The upright plate of a coil winder's head; places are v/h from the deck's front edge and surface. Belts pull up to 160 N per wheel, 27 before its face.

Housings, 26 bores: 190.1/182.3, 190.1/119.7, 133.2/97.9, 234.5/96, 276.5/273, 232/223. 31 bores: 130/54, 300/128, 101.5/240.4. A barrel, 34, at 140.7/201.2 turns for setting; two M4 on radius 24.5. Their nuts and flanges suit 12 mm.

Foot block behind: M8 245/25, 328/25; 6 mm dowels, 7 proud, 255/12, 340/12. Post: M8 321/199. M6: 277/157.5, 269/145, 106.6/278.3. M5: 272/112; fine M5 299.5/273. Rear arm: M4 175.5/153.5, 189.5/153.5. Rear pillars, screwed from the front, M5: 225/68, 185/236, 274/190.

Top edge, h 293: wire clamps v 180, 325, each on an M3 stud 4 behind the face, with a 2 mm pin 7 behind it at v 175, 320; M5 v 104. Rear edge, v 350: M4 h 272, 286.

Coils reach v 105 at h 137 to 162; a 16 mm boss passes through at 123.5/153.5. 150 yearly.

Ten bored seats have to agree with each other, because belts and rollers run between them. I mill all of them and the outline in one set-up, from a single 12 mm plate of 6061-T6. That thickness suits the housings and leaves room to thread the top and rear edges.

Coil and boss both need the middle of the front side. The plate is therefore C-shaped: the mouth is open from h 119 to 177 and runs back to v 167, behind the boss.

At the foot, one dowel enters a reamed hole. The other enters a slot 6.04 wide that points at it, so the plate fits without hand work. Both seats are blind, 8 deep for dowels standing 7 proud, and are cut with the plate turned over.

Two curved slots let the barrel turn before its screws are tightened. The pillar screws are countersunk, flush with the face. Two small countersunk holes at the upper front and an M5 thread in the top notch stay spare.

The model, in CadQuery:

```python
"""Head plate, drawn lying flat: x is v, y is h, and z = 0 is the front face.

HEAD_X and CLAMP_STUDS_X count across the deck, to the right from its middle.
"""

import math
import cadquery as cq

CLEAR = {3: 3.4, 4: 4.5, 5: 5.5, 6: 6.6, 8: 9}  # ISO 273
COARSE = {3: 0.5, 4: 0.7, 5: 0.8, 6: 1, 8: 1.25}
CORE = {3: 2.5, 4: 3.3, 5: 4.2, 6: 5, 8: 6.8}
RUNNING_FIT = 0.04
HEAD_X, HEAD_T = -77, 12
HEAD_OUTLINE = [(225, 0), (350, 0), (350, 293), (167, 293), (167, 280), (122, 280), (122, 293), (99, 293), (73, 259), (73, 203),
                (108, 177), (167, 177), (167, 119), (120, 119), (108, 107), (108, 36), (123, 21), (225, 21)]
HEAD_RADII = {4: 3.5, 5: 3.5, 8: 10, 9: 16, 11: 5.5, 12: 22, 17: 3.5}  # by corner
HEAD_REAR, HEAD_TOP = HEAD_OUTLINE[2]
SPARE_HOLES, SPARE_D, SPARE_MOUTH, NOTCH_HOLE = [(91, 258.5), (82.5, 249)], 5, 6, (150, HEAD_OUTLINE[4][1])
FOOT_BOLTS = [(245, 25), (328, 25)]
DOWEL_D = 6
DOWEL_IN = 7
DOWEL_SLOT_PLAY = 1  # the second dowel of a pair stands in a slot, with this room each way along it and a running fit across
HEAD_DOWELS = [(255, 12), (340, 12)]
RING = (146, 151)
RING_D = 139
RING_DEEP = 4
RING_IN = (RING_D - RING_DEEP) / 2


def polar(centre, radius, degrees):
    return (centre[0] + radius * math.cos(math.radians(degrees)), centre[1] + radius * math.sin(math.radians(degrees)))


ROLLER_ROOT = 26
ROLLERS = [polar(RING, RING_IN - ROLLER_ROOT / 2, a) for a in (35, -35, -103)]
DARK_D = 28
DARK_ANGLE = 96
QUILL_THROW = 3
DARK = polar(RING, RING_IN - DARK_D / 2, DARK_ANGLE)
QUILL = polar(DARK, -QUILL_THROW, DARK_ANGLE)
BARREL_SCREW_R = 24.5
BARREL_SCREW_ANGLES = (43, 223)
DRIVER, TENSIONER, TOP_PULLEY, REAR_PULLEY = (130, 54), (100, 243), (232, 223), (235, 96)
TENSION_THROW = 3
TENSION_ANGLE = 300
TENSION_SEAT = polar(TENSIONER, TENSION_THROW, TENSION_ANGLE)
WHEEL = (277, 273)
WHEEL_HOLES_R = 22.5
WHEEL_SENSOR = polar(WHEEL, WHEEL_HOLES_R, 0)
MAIN = (300, 128)
JOCKEY_SCREWS = [(277, 157.5), (269, 145)]
CARTRIDGES = [*ROLLERS, REAR_PULLEY, WHEEL]
CARTRIDGE_THROW = 0.5
CARTRIDGE_SEAT = 26
HOUSING_SEAT = 31
BARREL_SEAT = 34
PILLARS = [(225, 68), (185, 236), (274, 190)]
STEM = (123.5, 153.5)
BACKING_SCREWS = (52, 66)
POST = (321, 199)
SENSOR_POST = (272, 112)
GUIDE = (96, 321)
GUIDE_ANGLE = -76
GUIDE_SCREW_AT = 44
CLAMPS_V = (180, 325)
CLAMP_STUDS_X = (-81, -25)
CLAMP_X = sum(CLAMP_STUDS_X) / 2
CLAMP_PIN, CLAMP_PIN_D = (-31, -5), 2
EYE_PLATE_SCREWS_H = (272, 286)
ANCHOR_V = 104


def drill(d, start, along, depth):
    return cq.Workplane(cq.Plane(origin=start, normal=along)).circle(d / 2).extrude(depth)


def tapped(d, start, along, depth):
    """A blind thread; its core hole goes three pitches deeper."""
    return drill(d, start, along, depth).union(drill(CORE[d], start, along, depth + 3 * COARSE[d]))


t = -HEAD_T
p = cq.Workplane("XY").polyline(HEAD_OUTLINE).close().extrude(t)
for k, r in HEAD_RADII.items():
    p = p.edges(cq.selectors.NearestToPointSelector((*HEAD_OUTLINE[k], t / 2))).fillet(r)

p = (
    p.pushPoints([*[polar(c, CARTRIDGE_THROW, 180) for c in CARTRIDGES], TOP_PULLEY]).hole(CARTRIDGE_SEAT)
    .pushPoints([DRIVER, MAIN, TENSION_SEAT]).hole(HOUSING_SEAT)
    .pushPoints([QUILL]).hole(BARREL_SEAT)
)

slot_r = CLEAR[4] / 2
for a in BARREL_SCREW_ANGLES:
    first, middle, last = a - 48, a - 22, a + 4
    inner, outer = BARREL_SCREW_R - slot_r, BARREL_SCREW_R + slot_r
    p = (
        p.moveTo(*polar(QUILL, outer, first))
        .threePointArc(polar(QUILL, outer, middle), polar(QUILL, outer, last))
        .threePointArc(polar(polar(QUILL, BARREL_SCREW_R, last), slot_r, last + 90), polar(QUILL, inner, last))
        .threePointArc(polar(QUILL, inner, middle), polar(QUILL, inner, first))
        .threePointArc(polar(polar(QUILL, BARREL_SCREW_R, first), slot_r, first - 90), polar(QUILL, outer, first))
        .close()
        .cutBlind(t)
    )

p = (
    p.pushPoints([*FOOT_BOLTS, POST]).hole(CLEAR[8])
    .pushPoints([*JOCKEY_SCREWS, polar(GUIDE, GUIDE_SCREW_AT, GUIDE_ANGLE)]).hole(6)
    .pushPoints(SPARE_HOLES).cskHole(SPARE_D, SPARE_MOUTH, 90)
    .pushPoints([SENSOR_POST, WHEEL_SENSOR]).hole(5)
    .pushPoints([polar(STEM, s, 0) for s in BACKING_SCREWS]).hole(4)
)

# A reamed hole that places, and a slot that only keeps from turning.
slot_width = DOWEL_D + RUNNING_FIT
dowel_seats = (
    cq.Workplane("XY", origin=(0, 0, t))
    .moveTo(*HEAD_DOWELS[0]).circle(DOWEL_D / 2)
    .moveTo(*HEAD_DOWELS[1]).slot2D(2 * DOWEL_SLOT_PLAY + slot_width, slot_width)
    .extrude(DOWEL_IN + 1)
)
p = p.cut(dowel_seats)

# For ISO 10642 screws
p = p.pushPoints(PILLARS).cskHole(CLEAR[5], 2 * 1.12 * 5, 90)

for v in CLAMPS_V:
    p = p.cut(tapped(3, (v, HEAD_TOP, CLAMP_STUDS_X[0] - HEAD_X), (0, -1, 0), 10))
    p = p.cut(drill(CLAMP_PIN_D, (v + CLAMP_PIN[1], HEAD_TOP, CLAMP_X + CLAMP_PIN[0] - HEAD_X), (0, -1, 0), 9))
p = p.cut(tapped(5, (ANCHOR_V, HEAD_TOP, t / 2), (0, -1, 0), 7.5))
p = p.cut(tapped(5, (*NOTCH_HOLE, t / 2), (0, -1, 0), 10))
for h in EYE_PLATE_SCREWS_H:
    p = p.cut(tapped(4, (HEAD_REAR, h, t / 2), (-1, 0, 0), 9))

result = p
```
